A laser receiver stands on a tube mast, which must lift off its guide rod for transport and go back to the same height. You design the joint piece between them.

Datum: the rod's top face. The rod is hardened steel, chromed, 25 mm outside, with an 18 mm H7 socket 47 mm deep. The mast is 25 mm outside; its foot has a 22 mm H7 bore, 47 mm deep, and must stand 2 mm above the datum. An M5 x 10 screw comes in through the rod's side, 20.75 mm below the datum. Its head seats 11.5 mm from the axis.

People will grab the mast: allow 100 N, 670 mm above the joint. Rain and cement splash reach it. 300 a year.

The grab puts 100 x 0.67 = 67 N m on the joint. On an 18 mm diameter that is 117 MPa, a little over half of what 304 stainless yields at. The spigot won't rust, but chrome hardly reaches into the rod's socket, and rust there would hold the spigot fast: grease it each time the mast goes on.

It is turned from bar at both ends. The lower end is 17.97 mm in diameter, a close slip fit that lifts out by hand. The upper end is 21.96 mm, which leaves a thin film for bonding it into the mast for good. Each end is 45 mm long, 2 mm short of its bore, so neither bottoms.

Between them a 2 mm flange, 24.8 mm across, carries the mast and sets its height. The M5 thread is tapped across the lower end, 10 mm deep; the screw fills about 7.5 mm of it. It keeps the mast from lifting or turning.

CAD program (FreeCAD, mm):

```python
"""Mast spigot. Bonded into the mast; its lower end is a close slip fit in the guide rod. z = 0 is the flange's upper face, 2 mm above the rod's top face"""

import math
import FreeCAD as App
import Part
from FreeCAD import Vector

Y, Z = Vector(0, 1, 0), Vector(0, 0, 1)
PITCH = {3: 0.5, 4: 0.7, 5: 0.8, 6: 1, 8: 1.25, 10: 1.5, 12: 1.75, 16: 2, 22: 1.5, 40: 1.5}
POLE_D = 25
COLLAR_SET = 130
COLLAR_Z = 625
COLLAR_HIGH = 40
MAST_Z = 822
MAST_BORE = 22
MAST_SPIGOT = 45
SPIGOT_FLANGE = 2
ROD_BORE = 18
MAST_THREAD = 10
COLLAR_STOP_Z = COLLAR_Z + COLLAR_HIGH + COLLAR_SET + 8.5 / 2  # height of the M5 screw; its head also stops a clamp collar that slides on the rod below it


def tap(shape, spot, inward, m, depth):
    """A blind thread, its core drilled three pitches deeper."""
    core, floor = round(m - PITCH[m], 1) / 2, depth + 3 * PITCH[m]
    start = spot - inward  # 1 mm outside the surface
    thread = Part.makeCylinder(m / 2, depth + 1, start, inward)
    drill = Part.makeCylinder(core, floor + 1, start, inward)
    tip = Part.makeCone(core, 0, core * math.tan(math.radians(20)), spot + inward * floor, inward)
    return shape.cut(thread.fuse(drill).fuse(tip).removeSplitter())


r, low, high, foot = POLE_D / 2 - 0.1, ROD_BORE / 2 - 0.015, MAST_BORE / 2 - 0.02, -SPIGOT_FLANGE - MAST_SPIGOT
spigot = Part.makeCylinder(r, SPIGOT_FLANGE, Vector(0, 0, -SPIGOT_FLANGE), Z)
spigot = spigot.fuse(Part.makeCylinder(low, MAST_SPIGOT, Vector(0, 0, foot), Z))
spigot = spigot.fuse(Part.makeCylinder(high, MAST_SPIGOT)).removeSplitter()
ends = [e for e in spigot.Edges if min(abs(e.CenterOfMass.z - z) for z in (foot, MAST_SPIGOT)) < 1e-4]
spigot = spigot.makeChamfer(1, ends)
spigot = tap(spigot, Vector(0, -low, COLLAR_STOP_Z - MAST_Z), Y, 5, MAST_THREAD)

result = spigot
Part.show(result)
```
